Two plates, 38 mm apart, form a cargo drone's body. This is the upper one. Positions are (x, y) in mm from its centre.
- Six arm roots, every 60° from x: M4 at 196 and 215 out, ±17 across. Each pushes inward with 1.2 kN.
- Six side walls between them: M3 at 220 out, ±68 across.
- Posts: M5 at (±95, ±95).
- Battery tray: M3 spacers at (±148, ±82), (±36, ±90).
- Battery sockets 28 x 14 at (±28, -165), with M3 19 either side.
- M3 for hinges (±44, -220), latch (±6, 219) and stay (212, -32); M4 for masts (±14, 158).
- Three thin leads pass down through the plate round (-34, 138).
- The canopy's twelve-sided rim lies 239.5 out at the arms, 231.4 between.
- A hexagonal board, 140 across flats, lifts out from below.
- Light; outdoors; 100 a year.

The arms push in the plate's own plane, so a thin sheet will do if material runs straight from root to root. I take 1.5 mm 7075-T6, laser-cut and anodised.

The middle opens into a six-sided hatch, 325 x 160 mm between its rounded tips. The board passes once its flats are turned to the 160 mm side. Smaller windows toward the rim leave a truss. Beside the hatch its diagonals are 25 mm wide. An arm on the x axis splits its 1.2 kN between two of them at about 45°: 0.85 kN / (25 x 1.5) = 23 MPa. Struts this thin buckle long before they crush, though. Each diagonal is held flat only by the root's inner screw and the post, 128 mm apart. Clamped rigidly at both, it holds 4π² x 71,000 MPa x 7.0 mm⁴ / (128 mm)² = 1.2 kN, 1.4 times its load, but hinged there only 0.3 kN. Screws through thin sheet lie somewhere between, so as drawn the strut isn't sure to hold. A 10 x 10 x 1 mm aluminium angle, 90 mm long, must be riveted under each of the four diagonals. Then only the bare ends can bend, 25 mm long at most, and even hinged they hold π² x 71,000 MPa x 7.0 mm⁴ / (2 x 25 mm)² = 2.0 kN. The four angles weigh 18 g together. Window corners have 8 mm radii, so the struts don't end in notches.

The outline follows the canopy's rim, half a millimetre outside it. Hinge and socket screws get 4.2 mm holes for pressed-in nuts, and the tray's spacers are pressed in too, because the underside can't be reached once the body is closed. Plain steel ones bite only into sheet of up to about 80 HRB, and 7075-T6 has 87, so both are of the hardened kind sold for stainless sheet.

The model, in CadQuery:

```python
"""Upper plate."""

import math
import cadquery as cq

ARM_ANGLES = range(0, 360, 60)
CLEAR = {3: 3.4, 4: 4.5, 5: 5.5, 6: 6.6}
BODY_R, FACE_HALF = 240, 48  # twelve sides: a short one at each arm, a long one between
DECK_T = 1.5
WALL_L = 152
WALL_EAR = (16, 15)
RIM_SCREW_R, RIM_SCREW_X = 220, (WALL_L - WALL_EAR[0]) / 2
LOAD_POST_XY = 95
CLINCH = {3: (6.3, 1.5, 4.2), 4: (7.9, 2, 5.4), 5: (8.7, 2, 6.4)}  # body, height, hole
STANDOFF_D = 4.2
HATCH, DECK_CORNER = [(166, 0), (84, 80)], 8  # a quarter of it; the distribution board lifts out through it
LEAD_WINDOW = (123, 156, 46)  # its place along y and its size
DECK_WINDOWS = [[(126, 74), (172, 30), (200, 30), (200, 46), (184, 74)], [(112, 100), (172, 100), (148, 140), (112, 140)]]  # in each quarter
HUMP_Y = 166
HINGE_X = 56
HINGE_HOLES = 24
STAY_AT = (212, -32)
LATCH_BACK = 213
LATCH_FOOT = 12
LATCH_HOLES = 12
DECK_SCREWS = [(x, y) for x in (196, 215) for y in (-17, 17)]
TRAY_SCREWS = [(s * x, t * y) for x, y in ((148, 82), (36, 90)) for s in (1, -1) for t in (1, -1)]
MAST_AT = (14, -8)  # two masts, from the middle of the satellite receiver they carry, at HUMP_Y; off it in y, so that its compass goes on one way only
MAIN_AT = (28, -165)
MAIN_BODY = (28, 14)
MAIN_HOLES = 38
SIGNS = (1, -1)


def polar(r, angle, across=0):
    c, s = math.cos(math.radians(angle)), math.sin(math.radians(angle))
    return r * c - across * s, r * s + across * c


def corners(x, y):
    return [(s * x, t * y) for s in SIGNS for t in SIGNS]


def body_outline(inset=0):
    """The twelve corners of the body, drawn in by inset."""
    half = FACE_HALF - inset * math.tan(math.radians(15))
    return [polar(BODY_R - inset, a, t) for a in ARM_ANGLES for t in (-half, half)]


RIM_SCREWS = [polar(RIM_SCREW_R, a + 30, s * RIM_SCREW_X) for a in ARM_ANGLES for s in SIGNS]
LOAD_POSTS = corners(LOAD_POST_XY, LOAD_POST_XY)
DECK_HOLES = [polar(x, a, y) for a in ARM_ANGLES for x, y in DECK_SCREWS]
HINGE_SCREWS_X = [s * (HINGE_X + t * HINGE_HOLES / 2) for t in SIGNS for s in SIGNS]
HINGE_SCREWS = [(x, -RIM_SCREW_R) for x in HINGE_SCREWS_X]  # the outer two go into the side wall's nuts
MAIN_SOCKETS = [(s * MAIN_AT[0], MAIN_AT[1]) for s in SIGNS]
MAIN_SCREWS = [(x + s * MAIN_HOLES / 2, y) for x, y in MAIN_SOCKETS for s in SIGNS]
DECK_NUTS = HINGE_SCREWS[2:] + MAIN_SCREWS
LATCH_SCREWS = [(s * LATCH_HOLES / 2, LATCH_BACK + LATCH_FOOT / 2) for s in SIGNS]
MAST_HOLES = [(s * MAST_AT[0], MAST_AT[1]) for s in SIGNS]
MASTS = [(x, HUMP_Y + y) for x, y in MAST_HOLES]


def drill(body, d, places):
    return body.cut(cq.Workplane("XY").pushPoints(places).circle(d / 2).extrude(DECK_T))


def plate_blank():
    """What both centre plates share: the outline, and the holes for side walls and posts."""
    blank = cq.Workplane("XY").polyline(body_outline()).close().extrude(DECK_T).edges("|Z").fillet(4)
    for d, places in ((3, RIM_SCREWS), (5, LOAD_POSTS)):
        blank = drill(blank, CLEAR[d], places)
    return blank


(hatch_x, _), (hatch_side, hatch_y) = HATCH
windows = (
    cq.Workplane("XY")
    .polyline([
        (hatch_x, 0), (hatch_side, hatch_y), (-hatch_side, hatch_y),
        (-hatch_x, 0), (-hatch_side, -hatch_y), (hatch_side, -hatch_y),
    ])
    .close()
    .extrude(DECK_T)
    .edges("|Z")
    .fillet(DECK_CORNER)
)
lead_windows = (
    cq.Workplane("XY")
    .pushPoints([(0, s * LEAD_WINDOW[0]) for s in SIGNS])
    .rect(*LEAD_WINDOW[1:])
    .extrude(DECK_T)
    .edges("|Z")
    .fillet(DECK_CORNER)
)
main_sockets = (
    cq.Workplane("XY")
    .pushPoints(MAIN_SOCKETS)
    .rect(MAIN_BODY[0] + 0.6, MAIN_BODY[1] + 0.6)
    .extrude(DECK_T)
    .edges("|Z")
    .fillet(2)
)

plate = plate_blank().cut(windows).cut(lead_windows).cut(main_sockets)
for outline in DECK_WINDOWS:
    window = cq.Workplane("XY").polyline(outline).close().extrude(DECK_T).edges("|Z").fillet(DECK_CORNER)
    pair = window.union(window.mirror("YZ"))
    plate = plate.cut(pair).cut(pair.mirror("XZ"))
for d, places in ((CLINCH[3][2], DECK_NUTS), (STANDOFF_D, TRAY_SCREWS), (CLEAR[3], [*LATCH_SCREWS, STAY_AT]), (CLEAR[4], DECK_HOLES + MASTS)):
    plate = drill(plate, d, places)

result = plate
```
